We set a pool cleaner's speed by limiting how far its outlet flap opens. Design the piece the owner slides to do that; it should catch the eye.

Datum: the flap's hinge pin, 4 mm across; "down" is toward the flap. The piece rides on the pin between two cheeks 26 mm apart and swings with the flap. A 3.4 mm bar on the flap runs parallel, 7.2 mm behind the pin. In front, from 5 mm out, lies the flap's scale, 3.5 mm below the pin's axis, with six marks 4 mm apart.

Behind the pin the fixed ring has six ribs, 1.5 mm thick. They catch whatever swings down onto them 10.5 to 13.7 mm from the pin and 2 mm below its axis, at openings from 80 to 30 degrees. Each rib starts 0.45 mm beside its mark, on the side of the smaller openings.

It must stay where it is set, under water, with about 8 N on the rib. 40,000 a year.

Six marks 4 mm apart need 20 mm of travel. Between cheeks 26 mm apart that makes the slider 6 mm wide. It then reaches 3 mm to each side. The next rib that would stop it sooner starts at 4.45, and the one on the other side catches only 10 degrees later, so it can't land on the wrong one.

A tail 13.5 mm long, with its underside 2 mm below the pin, lands square on the rib. A fork straddles the flap's bar with 0.12 mm to spare, so the slider swings with the flap. In front, a foot stands 0.15 mm over the scale and bears on it when the tail lands, which stops the flap. A pointer above it reads the marks.

A slot across the bore takes a small O-ring. Stretched over the pin and squeezed in the slot, it holds the setting by friction.

Red acetal slides well on steel when wet. The mould parts across the slider's middle, and one slide forms the O-ring's slot.

CAD program (CadQuery, mm):

```python
"""Speed slider."""

import math
import cadquery as cq

DRAFT = 1
FLAP_FACE_Z = 52
FLAP_PIVOT = (-42.5, 57)
FLAP_PIN_D = 4
FLAP_BAR = 7.2
FLAP_BAR_D = 3.4
SLIDER_W = 6
SLIDER_TAIL = 13.5
TAIL_UNDER = 2
SLIDER_RING = (3.5, 1.5)


def slope(degrees):
    return math.tan(math.radians(degrees))


def slider_slot():
    """Takes the O-ring whose grip on the pin keeps the slider where it is set."""
    r, half = SLIDER_RING[0] / 2 + SLIDER_RING[1], SLIDER_RING[1] / 2 + 0.05
    plan = (
        cq.Workplane("XY")
        .polyline([(r + 0.15, -5), (r, r), (-r, r), (-r - 0.15, -5)])
        .close()
        .extrude(2, both=True)
        .edges("|Z and >Y")
        .fillet(r - 0.1)
    )
    profile = (
        cq.Workplane("YZ")
        .polyline([(-5, -half - 0.12), (4, -half), (4, half), (-5, half + 0.12)])
        .close()
        .extrude(5, both=True)
    )
    return plan.intersect(profile)


def make_speed_slider():
    """Z runs along the pin, X toward the scale, Y away from the flap. When the tail lands on a rib, the foot under the pointer bears on the scale and stops the flap."""
    bar, tail, foot = FLAP_BAR_D / 2 + 0.12, SLIDER_TAIL, FLAP_FACE_Z + 1.5 + 0.15 - FLAP_PIVOT[1]
    points = [
        (-tail, -TAIL_UNDER), (-4.8, -TAIL_UNDER), (-4.6, -3.8), (3.8, -3.8),
        (4.6, foot), (8.2, foot), (9, -2), (9, -0.6),
        (4.5, 2), (1, 6.5), (-9, 6.5), (-tail, 2.5),
    ]
    profile = (
        cq.Sketch()
        .polygon([*points, points[0]])
        .vertices(cq.selectors.BoxSelector((-4.7, -3.9, -1), (-4.5, -3.7, 1)))
        .fillet(1)
        .reset()
        .vertices(cq.selectors.BoxSelector((-tail - 1, 2.2, -1), (2, 7, 1)))
        .fillet(2)
        .reset()
        .push([(-FLAP_BAR, -3)])
        .slot(6, 2 * bar, angle=90, mode="s")
    )
    slider = cq.Workplane("XY").placeSketch(profile).extrude(SLIDER_W / 2, both=True, taper=DRAFT)

    # pointer
    pointer = (
        cq.Workplane("XZ")
        .polyline([(4.2, SLIDER_W / 2), (9.2, 0.5), (9.2, SLIDER_W), (4.2, SLIDER_W)])
        .close()
        .extrude(10, both=True)
        .mirror("XY", union=True)
    )

    # pockets that widen toward the open sides
    high = SLIDER_W - 0.8
    grow = 2 * high * slope(DRAFT)
    pockets = (
        cq.Workplane("XY", origin=(-5.6, 4.05, -SLIDER_W))
        .rect(6.8 + grow, 1.3 + grow)
        .extrude(high, taper=DRAFT)
        .mirror("XY", union=True)
    )

    pin = cq.Workplane("XY").circle((FLAP_PIN_D + 0.15) / 2).extrude(SLIDER_W, both=True)
    return slider.cut(pointer).cut(pockets).cut(pin).cut(slider_slot())


result = make_speed_slider()
```
